This plate is the floor of a racing quadcopter. It carries the electronics and the roots of four arms.

Datum: centre of the body, y aft, sizes in mm.
- Arm bolts, M8: (±56.5, ±86) and (±102.9, ±125.6).
- M3 standoffs: (±44.5, 0), (±20.5, 130), (±18.5, −88), (±18.5, −121).
- Circuit boards: M3 on a 30.5 square about the datum.
- Four speed controllers: M3 at (±38, ±18) and (±38, ±58). Their fins, 19.7 wide and 30 long, centre on (±38, ±38), hang 11 below the seat and need outside air.
- A camera 28 wide tilts about a cross axis at y = −104.5, 9 above the floor, from 7° down to 78° up. Its lower corners swing at a radius of 15, and below the floor's top they stay ahead of y = −95.
- Load: up to 1.7 kN of tension fore and aft. At full thrust each arm presses down with 333 N at its inner bolt and lifts with 418 N at its outer one, shared with a plate above.
- Live boards at 50 V lie close above.
- 250 a year.

The plate has to hold many parts in register, weigh little and not conduct under live boards. Phenolic laminate does that, and a router cuts the outline and every hole from one sheet without a dedicated tool.

It is 4 mm thick, which leaves 7 mm of each 11 mm fin in the airstream. The fin windows are 21 x 32 mm, about 0.65 mm clear at each side and 1 mm at each end. They make the narrowest section: near y = 23 about 71 mm of width is left, so 1.7 kN gives 1,700/(71 × 4) = 6 MPa.

A lobe follows each pair of arm bolts, 29 mm wide along most of its length, so material lies under the arm and not between the arms. The nose is split by a notch 30 mm wide, because the camera swings lower than the floor. Sharp corners get a 1.6 mm radius.

The model, in build123d:

```python
"""Bottom plate."""

from math import cos, radians, sin
from build123d import *

BOTTOM_T = 4
ARM_ANGLE = 40.5  # from the cross axis
ARM_X, ARM_Y = 56.5, 86  # the inner bolt; sizes along an arm count from it
BOLT_PITCH = 61
BOLT_HOLE = 8.2
M3_HOLE = 3.4
CORNERS = [(1, -1), (-1, -1), (-1, 1), (1, 1)]  # front left, front right, rear right, rear left
CORNER_R = 1.6  # every sharp corner of a routed plate
LOBE = [(2, 22), (12, 14.5), (63, 14.5), (75, 7.5)]  # along the arm, half width
FLANK = [(51, 16), (64.5, 33.5), (60.5, 38), (60.5, 61)]  # waist, nub, shoulder
TAIL = [(25, 91), (25, 111, 5), (28.5, 116, 8), (28.5, 127, 15), (25, 137, 6.5), (16, 137, 6.5), (12, 131, 3)]
TAIL_WINDOW = [(10, 83), (17, 91), (17, 109), (11, 116)]
BOTTOM_NOSE = [(31, -97), (25, -113), (24, -127), (15, -127), (15, -94)]
FIN_WINDOW = (21, 32)  # for each controller's cooling fins
NOSE_X, NOSE_Y, NOSE_PITCH = 18.5, -104.5, 33
NOSE_POSTS = [(s * NOSE_X, NOSE_Y + k * NOSE_PITCH / 2) for s in (1, -1) for k in (1, -1)]
WAIST_X, TAIL_X, TAIL_Y = 44.5, 20.5, 130
BODY_POSTS = [(s * x, y) for x, y in ((WAIST_X, 0), (TAIL_X, TAIL_Y)) for s in (1, -1)]
STACK_PITCH = 30.5  # the 30.5 mm M3 board pattern
STACK = [(sx * STACK_PITCH / 2, sy * STACK_PITCH / 2) for sx, sy in CORNERS]
ESC_X = 38
ESC_Y = 38
SINK_SCREW_Y = 20


def on_arm(along, across=0.0, sx=1, sy=1):
    """A place in plan, along an arm from its inner bolt and across it toward the waist."""
    a = radians(ARM_ANGLE)
    return sx * (ARM_X + along * cos(a) + across * sin(a)), sy * (ARM_Y + along * sin(a) - across * cos(a))


def both_sides(half):
    """An outline from its +x half."""
    return half + [(-x, *rest) for x, *rest in reversed(half)]


def lobe(sy):
    """The lobe under one arm root, from the waist side round its end."""
    return [on_arm(u, w, 1, sy) for u, w in LOBE] + [on_arm(u, -w, 1, sy) for u, w in reversed(LOBE)]


def plate_outline(nose):
    rear, front = FLANK + lobe(1) + TAIL, [(x, -y) for x, y in FLANK] + lobe(-1) + nose
    return both_sides(front[::-1] + rear)


def rounded(points):
    """A polygon with round corners; a third number is that corner's own radius."""
    with BuildSketch() as outline:
        with BuildLine():
            Polyline([point[:2] for point in points], close=True)
        make_face()
        for x, y, *radius in points:
            fillet(outline.vertices().sort_by_distance((x, y))[0], *radius or [CORNER_R])
    return outline.sketch


BOLTS = [on_arm(u, 0, sx, sy) for sx, sy in CORNERS for u in (0, BOLT_PITCH)]
ESC_PLACES = [(sx * ESC_X, sy * ESC_Y) for sx, sy in CORNERS]
ESC_SCREWS = [(x, y + k * SINK_SCREW_Y) for x, y in ESC_PLACES for k in (1, -1)]

with BuildPart() as plate:
    with BuildSketch():
        add(rounded(plate_outline(BOTTOM_NOSE)))
        add(rounded(both_sides(TAIL_WINDOW)), mode=Mode.SUBTRACT)
        with Locations(ESC_PLACES):
            RectangleRounded(*FIN_WINDOW, CORNER_R, mode=Mode.SUBTRACT)
    extrude(amount=BOTTOM_T)
    with Locations(BOLTS):
        Hole(BOLT_HOLE / 2)
    with Locations(NOSE_POSTS + BODY_POSTS + STACK + ESC_SCREWS):
        Hole(M3_HOLE / 2)

result = plate.part
```
